Each cylinder of a small two-stroke aircraft engine sends its exhaust up out of the cowling and then forward to a silencer. From the centre of the port's upward-facing flange seat, which has a 27 mm bore, this first pipe must end in a horizontal coupling sleeve of 30 mm bore and 44 mm length, centred 87 mm forward and 110 mm up; the rear half of the sleeve is this pipe's. A heat shield on the cowling lies below the forward run with its top 85 mm above the seat, the gas is hot and pulsing, the engine shakes, and 24 pipes a year are needed.

The pipe makes one right-angle turn, so a single bend in drawn tube does it without a weld in the gas stream. Stainless 304 resists the hot gas and can be welded to a flange. A 30 mm tube with a 1.5 mm wall fits the sleeve and has the port's 27 mm bore, so there is no step.

The bend has a 45 mm centreline radius, 1.5 times the diameter, which a mandrel bender forms without wrinkles. It leaves 65 mm of straight pipe above the port, room for a flange and insulation. Forward of the bend 41 mm is straight, of which 21 mm sits in the sleeve. The pipe ends 1 mm before the sleeve's middle, so the next one can't butt against it.

The forward run's underside lies 95 mm above the seat, 10 mm clear of the heat shield.

The part in CadQuery (millimetres):

```python
"""Header."""

import cadquery as cq

CYLINDER_X = 2245
PIPE_D = 30
PIPE_WALL = 1.5
PIPE_BEND = 45
PIPE_Z = 762
PORT_Z = 652
COUPLERS = (2062, 2158)


def elbow(leg, reach):
    """An exhaust pipe that rises from the origin and turns toward +x."""
    path = (
        cq.Workplane("XZ")
        .moveTo(0, 0)
        .lineTo(0, leg - PIPE_BEND)
        .tangentArcPoint((PIPE_BEND, leg), relative=False)
        .lineTo(reach, leg)
    )
    return (
        cq.Workplane("XY")
        .circle(PIPE_D / 2)
        .circle(PIPE_D / 2 - PIPE_WALL)
        .sweep(path)
    )


HEADER = (PIPE_Z - PORT_Z, CYLINDER_X - COUPLERS[1] - 1)

result = elbow(*HEADER)
```
